- The focusing end of a telescope, turned by wet fingers. It moves 2 mm each way and mustn't come off or drift.
- Datum: the shoulder at the end of the body's 24.5 mm tube; plus is towards the eye.
- An O-ring of 1 mm section sits 1.3 mm in front of the shoulder, in a groove 23 mm across its floor.
- Behind the shoulder: a neck 19.6 mm across to +7, then an M22 x 0.75 thread to +10, where the body ends.
- Eye lens: 12 mm across, 3.18 mm thick at its edge, which starts at +14.4 in mid-focus. A ring threaded M14 x 0.75, 2.4 mm thick, holds it from the eye side.
- The body widens to 25.5 mm from -11 forwards.
- Salt spray. 400 a year.

Focusing needs a thread, a drag and two stops, and one turned part can hold them all. It is aluminium 6061, 27 mm across and 24.5 mm long, anodised black.

The internal M22 thread is 10 mm long, so all 3 mm of the body's thread stays engaged over the whole travel. In front, a skirt bored to 24.8 mm slides over the O-ring and squeezes it by 10 %. That drag holds the focus. A chamfered mouth lets the ring in without cutting it.

Screwed in, the step behind the skirt meets the body's shoulder after 2 mm. Screwed out, an M2 set screw through the wall meets the end of the neck after 2 mm, so the eyepiece can't come off.

Forty-eight shallow flutes give wet fingers a grip. They are only 0.25 mm deep, which leaves 0.85 mm of wall where they overlap the skirt.

CAD program (CadQuery, mm):

```python
"""Eyepiece. It screws along the body's tail to focus.

Drawn in mid-focus: z runs from the telescope's mouth towards the eye, and the body's shoulder is z = 64.
"""

import cadquery as cq

FINE = 0.75  # pitch of the telescope's threads

FLUTE_DEPTH = 0.25
TUBE_D = 24.5
TUBE_END = 64
FOCUS_THREAD = 22
BODY_L = 74
FOCUS = 2
NECK_END = TUBE_END + 2 * FOCUS + 3
SKIRT_BORE = TUBE_D + 0.3
EYE_X, EYE_D, GRIP_X, EYE_END_D, EYE_FLUTE_D, EYE_FLUTES = (59.5, 84), 27, (64, 75), 24.6, 2.5, 48
EYE_LENS_D = 12
EYE_LENS_X = 78.4
EYE_RING = (14, 10, 2.4)
FOCUS_SCREW = (0, -EYE_D / 2, NECK_END - FOCUS - 1)


def turned(*profile):
    """A revolve about z through (diameter, z) corners."""
    return (
        cq.Workplane("XZ")
        .polyline([(d / 2, z) for d, z in profile])
        .close()
        .revolve(360, (0, 0, 0), (0, 1, 0))
    )


EYE_RING_DEPTH = 2.6
RUN_OUT = 1.4
EYE_THREAD = (TUBE_END + FOCUS, BODY_L + FOCUS)
EYE_FLOOR = EYE_THREAD[1] + RUN_OUT
LEAD_IN = [(SKIRT_BORE + 0.5, EYE_X[0]), (SKIRT_BORE, EYE_X[0] + 0.8)]  # for the O-ring

(front, end), ring = EYE_X, EYE_RING[0]
eyepiece = turned(
    (0, LEAD_IN[1][1]), *reversed(LEAD_IN), (EYE_D - 0.6, front), (EYE_D, front + 0.3), (EYE_D, GRIP_X[1]),
    (EYE_END_D, GRIP_X[1] + 0.5), (EYE_END_D, end - 1), (EYE_END_D - 2, end), (0, end),
)
for d, depth in ((SKIRT_BORE, EYE_THREAD[0]), (FOCUS_THREAD, EYE_THREAD[1]), (FOCUS_THREAD - FINE, EYE_FLOOR), (EYE_RING[1], end)):
    eyepiece = eyepiece.cut(cq.Workplane("XY").circle(d / 2).extrude(depth))
for d, depth in ((ring, EYE_RING_DEPTH), (ring - FINE, EYE_RING_DEPTH + RUN_OUT), (EYE_LENS_D + 0.1, end - EYE_LENS_X)):
    eyepiece = eyepiece.cut(cq.Workplane("XY", origin=(0, 0, end)).circle(d / 2).extrude(-depth))

flutes = (
    cq.Workplane("XY", origin=(0, 0, GRIP_X[0]))
    .polarArray((EYE_D + EYE_FLUTE_D) / 2 - FLUTE_DEPTH, 0, 360, EYE_FLUTES)
    .cylinder(end - GRIP_X[0], EYE_FLUTE_D / 2, centered=(True, True, False))
)
screw_hole = cq.Workplane("XZ", origin=FOCUS_SCREW).circle(1).extrude(-EYE_D / 4)

result = eyepiece.cut(flutes).cut(screw_hole)
```
